- Ties a thin sheet sleeve, which hides a lifting column, to the steel base plate of a training machine. The sleeve must come off again for service.
- Datum: the sleeve's inner face and the top of the base plate.
- Sleeve: 1.2 mm sheet with a 4.5 mm hole, 9 mm above the plate.
- Base plate: 10 mm thick, with an M5 thread 8 mm in from the sleeve's face and 12 mm to the side of the sleeve's hole.
- At two of the four places the column stands only 17.8 mm from the sleeve's inner face.
- It carries no weight, only knocks from feet.
- Dry classroom, wet mopping.
- 600 a year.

The block has to turn a corner: one screw goes down into the plate, another comes in through the sleeve. I mill it from 6061 as a plain block 16 mm deep, 26 mm wide and 18 mm high, and tumble it to take off the edges.

The depth comes from the tightest place, where 16 mm leaves 1.8 mm to the column. One shape then serves all four places.

The upright hole is 5.5 mm and goes right through. An M5 × 25 screw has 7 mm left for the plate's thread. The M4 thread for the sleeve is blind, at half the block's height. The two holes lie 12 mm apart across the width, so they pass with more than 7 mm of metal between them, and either screw can be driven without the other in the way.

CAD program (CadQuery, mm):

```python
"""Foot block."""

import math
import cadquery as cq

SLEEVE_T = 1.2
FOOT_BLOCK = (16, 26, 18)

THREAD = {2: 0.4, 3: 0.5, 4: 0.7, 5: 0.8, 6: 1, 8: 1.25, 12: 1.5}
CLEARANCE = {2: 2.4, 3: 3.4, 4: 4.5, 5: 5.5, 6: 6.6, 8: 9}
DRILL_POINT = 118

FOOT_BLOCK_SCREW = (FOOT_BLOCK[0] / 2, -6, FOOT_BLOCK[2])
SLEEVE_SCREW = (-SLEEVE_T, 6, FOOT_BLOCK[2] / 2)

deep, wide, high = FOOT_BLOCK

# tapped hole for the M4 x 8 sleeve screw
d, length = 4, 8
pilot = d - THREAD[d]
depth = length - SLEEVE_T + 2 * THREAD[d]
drilled = depth + 2 * THREAD[d]
tip = pilot / 2 / math.tan(math.radians(DRILL_POINT / 2))
tapped = (
    cq.Workplane("XY", origin=SLEEVE_SCREW)
    .polyline([
        (0, 0),
        (0, d / 2),
        (SLEEVE_T + depth, d / 2),
        (SLEEVE_T + depth, pilot / 2),
        (SLEEVE_T + drilled, pilot / 2),
        (SLEEVE_T + drilled + tip, 0),
    ])
    .close()
    .revolve(360, (0, 0, 0), (1, 0, 0))
)

result = (
    cq.Workplane("XY")
    .box(deep, wide, high, centered=(False, True, False))
    .edges("|Z")
    .fillet(1)
    .faces(">Z")
    .workplane(origin=FOOT_BLOCK_SCREW)
    .hole(CLEARANCE[5])
    .cut(tapped)
)
```
